- Links the roll drive in a robot's elbow to its wrist, and houses the wrist's cables.
- Length between the two joint faces: 318 mm.
- Elbow end: a ring 132 mm across with a 92 mm bore, 5 mm deep; twelve M6 threads on a 110 mm circle; a 5 mm dowel on that circle, midway between two threads.
- Wrist end: a collar 120 mm across with a 92 mm bore, 6.4 mm deep, on whose floor lies a 3 mm rubber disc that grips the cables; twelve M5 threads on 110 mm, in line with the others; a 5 mm dowel on that circle, midway between two threads, on the side opposite the elbow's dowel.
- Both joints are screwed from the tube's side, the elbow end first.
- Inside: a loose coil of cables, 75 mm across.
- Loads: 490 N m bending, 98 N m torsion. Every kilogram here burdens the shoulder.
- Paint mist and drips; 300 a year.

Weight matters more than strength. A tube of 96 mm outside and 84 mm inside clears the cable coil and sees 490 N m / 35,900 mm³ = 14 MPa, so aluminium is ample.

Turned from solid bar, a 1.8 kg piece would start at 12 kg. I cast it in A356 round a core, and turn only the ends. A 4 mm spigot at each end centres it. At the wrist it also squeezes the cables' rubber disc from 3 mm to 2.4 mm.

The elbow flange is 15 mm thick, with 6 mm counterbores that sink the M6 heads flush. They just miss the tube's wall. The wrist collar is 12 mm thick.

The holes of both ends are in line for a reason. The M6 screws take a 5 mm hexagon bit, 5.77 mm over its corners, and the collar's holes are 5.8 mm. So a long bit passes through the collar and drives them straight. The collar's own screws must be driven slightly askew.

The part in FreeCAD (millimetres):

```python
"""Forearm tube."""

import math
import FreeCAD as App
import Part
from FreeCAD import Vector

FOREARM_L = 730
STOCK = 3
HEAD = {3: (5.5, 2.5), 4: (7, 3), 5: (8.5, 4), 6: (10, 5), 8: (13, 6), 10: (16, 8), 12: (18, 10)}   # ISO 4762: head, key
PLAY = 0.04
RING_D = 132
RING_FRONT = -162
TUBE_D, TUBE_BORE, TUBE_FLANGE_T, TUBE_PCD, TUBE_SPIGOT, SPIGOT_H = 96, 84, 15, 110, 92, 4
COLLAR_D, COLLAR_T, TUBE_SCREWS, TUBE_SUNK = 120, 12, 12, 6
RING_HOLE, COLLAR_HOLE = 7, 5.8                  # ISO 273 coarse, for M6 and M5
COLLAR_Y = 250
Z = Vector(0, 0, 1)


def ring(z, pcd, count, start=0):
    """Points on a pitch circle, counted about the positive axis."""
    return [Vector(*polar(pcd / 2, start + 360 * k / count), z) for k in range(count)]


def polar(radius, angle):
    return radius * math.cos(math.radians(angle)), radius * math.sin(math.radians(angle))


def spun(profile):
    """A body of revolution about Z, from corners (r, z)."""
    points = [Vector(r, 0, z) for r, z in profile]
    face = Part.Face(Part.makePolygon(points + points[:1]))
    return face.revolve(Vector(0, 0, 0), Z, 360)


def drilled(points, out, d, depth):
    """Round holes, entered at the points from the side "out"."""
    return [Part.makeCylinder(d / 2, depth, p, -out) for p in points]


def reamed(points, out, d, depth):
    """Blind reamed holes; the drill goes ahead of the reamer."""
    core = (d - 0.2) / 2
    drilled_depth = depth + 0.55
    tool = spun([(0, 0), (d / 2, 0), (d / 2, -depth), (core, -depth),
                 (core, -drilled_depth), (0, -drilled_depth - 0.6 * core)])
    turn = App.Rotation(Z, out)
    return [tool.transformed(App.Placement(p, turn).toMatrix()) for p in points]


COLLAR_DOWEL = 90


def eased(profile, size=0.5):
    """Corners marked "c" are chamfered."""
    out = []
    for k, corner in enumerate(profile):
        if corner[2:] != ("c",):
            out.append(corner)
            continue
        here = Vector(corner[0], corner[1], 0)
        for other in (profile[k - 1], profile[(k + 1) % len(profile)]):
            along = Vector(other[0], other[1], 0) - here
            along.normalize()
            p = here + along * size
            out.append((round(p.x, 3), round(p.y, 3)))
    return out


TUBE_L = FOREARM_L - COLLAR_Y + RING_FRONT   # flange face to flange face
TUBE_WAIST = [(TUBE_D / 2 + 1, TUBE_FLANGE_T + STOCK), (TUBE_D / 2, TUBE_FLANGE_T + 8),
              (TUBE_D / 2, TUBE_L - COLLAR_T - 8), (TUBE_D / 2 + 1, TUBE_L - COLLAR_T - STOCK)]   # as cast
TUBE_PROFILE = eased([
    (TUBE_BORE / 2, -SPIGOT_H), (TUBE_SPIGOT / 2 - PLAY, -SPIGOT_H, "c"), (TUBE_SPIGOT / 2 - PLAY, 0), (RING_D / 2, 0, "c"), (RING_D / 2, TUBE_FLANGE_T, "c"),
    (TUBE_WAIST[0][0], TUBE_FLANGE_T), *TUBE_WAIST, (TUBE_WAIST[-1][0], TUBE_L - COLLAR_T), (COLLAR_D / 2, TUBE_L - COLLAR_T, "c"),
    (COLLAR_D / 2, TUBE_L, "c"), (TUBE_SPIGOT / 2 - PLAY, TUBE_L), (TUBE_SPIGOT / 2 - PLAY, TUBE_L + SPIGOT_H, "c"), (TUBE_BORE / 2, TUBE_L + SPIGOT_H)])


def tube_cuts():
    """The holes of both flanges are in line, so that the bit for the ring screws passes through the collar's."""
    ring_screws = drilled(ring(0, TUBE_PCD, TUBE_SCREWS, 15), -Z, RING_HOLE, TUBE_FLANGE_T)
    counterbores = drilled(ring(TUBE_FLANGE_T, TUBE_PCD, TUBE_SCREWS, 15), Z, HEAD[6][0] + 0.5, TUBE_SUNK)
    ring_dowel = reamed(ring(0, TUBE_PCD, 1, 90), -Z, 5, 7)
    collar_screws = drilled(ring(TUBE_L, TUBE_PCD, TUBE_SCREWS, 15), Z, COLLAR_HOLE, COLLAR_T)
    collar_dowel = reamed(ring(TUBE_L, TUBE_PCD, 1, -COLLAR_DOWEL), Z, 5, 7)
    return ring_screws + counterbores + ring_dowel + collar_screws + collar_dowel


tube = spun(TUBE_PROFILE)
for tool in tube_cuts():
    tube = tube.cut(tool)

result = tube
Part.show(result)
```
